Four circuit boards share one carrier in the dry hull of a crawler. It is loaded with its standoffs outside, then lowered in. Positions are x across and y aft, in mm from its centre.

- The room is 344 wide, from y = -67 to +73. Above the tray's place, connector stems reach in from the rear wall to y = +66, and it is lowered past them.
- Four bosses with M4 threads support it at x = ±130, y = -34 and +46.
- The boards stand on M3 clinch standoffs, which need 4.2 mm holes. They are at x = ±32.5 and ±83.5 with y = -52.5 and +28.5, and at x = ±97.5 and ±160.5 with y = -52.5 and +48.5.
- Cable ties hold four cables running fore and aft at x = ±4.5 and ±13.5, y = -52, and one running across at x = ±48, y = +48.
- Two motor drivers pass heat into it through soft pads, and it must lead this on to the hull.
- Twelve a year.

Heat and clinch standoffs both point to aluminium sheet. I take 5052-H32, 2 mm thick: it spreads the drivers' heat and leads it into the four bosses, and the standoffs can be pressed into it. The tray stays flat, so one laser cut makes the whole part, with no bending.

At 334 x 124 mm it goes into the hull with 5 mm to spare at each side and at least 4 mm fore and aft, the least being where it passes the connector stems on its way down. The outermost standoff holes have 4.4 mm of metal beyond them, which puts their centres 6.5 mm from the edge. M3 clinch standoffs usually ask for 6 mm, or the edge bulges and grips them less; a tray 332 mm wide would be 0.5 mm short at each side.

The cables need no clips. Pairs of 9 x 3 mm slots leave bridges 6 mm wide, and a tie goes round each bridge. At the front, five slots in a row at 9 mm pitch make the four bridges for the fore-and-aft cables. Four 4.5 mm holes take the M4 screws.

The part in build123d (millimetres):

```python
"""Tray."""

from build123d import *

CLEAR = {3: 3.4, 4: 4.5, 5: 5.5, 6: 6.6, 8: 9}  # ISO 273, medium
STANDOFF_HOLE = 4.2  # self-clinching standoff M3
SIDES = (1, -1)  # left, right
TRAY = (334, 124, 2)  # wide enough for the outermost standoffs, which need 6 from centre to edge
TRAY_Y = -28
TRAY_SCREWS = [(s * 130, y) for s in SIDES for y in (-62, 18)]
TIE_PITCH = 9
REAR_TIES, AISLE_TIES = [(s * 48, 20) for s in SIDES], [(s * k * TIE_PITCH / 2, -80) for k in (1, 3) for s in SIDES]
BOARD_EDGE = 4.5
DRIVER_SIZE, BOARD_SIZE = (60, 90), (72, 110)
BOARDS = {"Driver board-1": (58, -40, 0, DRIVER_SIZE), "Driver board-2": (-58, -40, 180, DRIVER_SIZE),
          "Power board-1": (-129, -30, 0, BOARD_SIZE), "Controller board-1": (129, -30, 0, BOARD_SIZE)}
DOWN = (Align.CENTER, Align.CENTER, Align.MAX)
CUT = Mode.SUBTRACT


def slab(w, l, r, z0, z1, at=(0, 0), mode=Mode.ADD):
    with BuildSketch(Plane(origin=(*at, z0)), mode=Mode.PRIVATE) as outline:
        RectangleRounded(w, l, r)
    extrude(outline.sketch, z1 - z0, mode=mode)


def drilled(d, depth):
    Cylinder(d / 2, depth, align=DOWN, mode=CUT)


def board_holes(size):
    return [(s * (size[0] / 2 - BOARD_EDGE), t * (size[1] / 2 - BOARD_EDGE)) for s in SIDES for t in SIDES]


BOARD_POSTS = [(x + u, y + v) for x, y, _, size in BOARDS.values() for u, v in board_holes(size)]

with BuildPart() as tray:
    slab(*TRAY[:2], 6, 0, TRAY[2])
    for places, d in ((BOARD_POSTS, STANDOFF_HOLE), (TRAY_SCREWS, CLEAR[4])):
        with Locations([(x, y - TRAY_Y, TRAY[2]) for x, y in places]):
            drilled(d, TRAY[2])
    with BuildSketch():  # a pair of slots leaves a bridge for a cable tie
        with Locations([(x, y - TRAY_Y + s * TIE_PITCH / 2) for x, y in REAR_TIES for s in SIDES]):
            SlotOverall(9, 3)
        with Locations((0, AISLE_TIES[0][1] - TRAY_Y)), GridLocations(TIE_PITCH, 0, len(AISLE_TIES) + 1, 1):
            SlotOverall(9, 3, rotation=90)
    extrude(amount=TRAY[2], mode=CUT)

result = tray.part
```
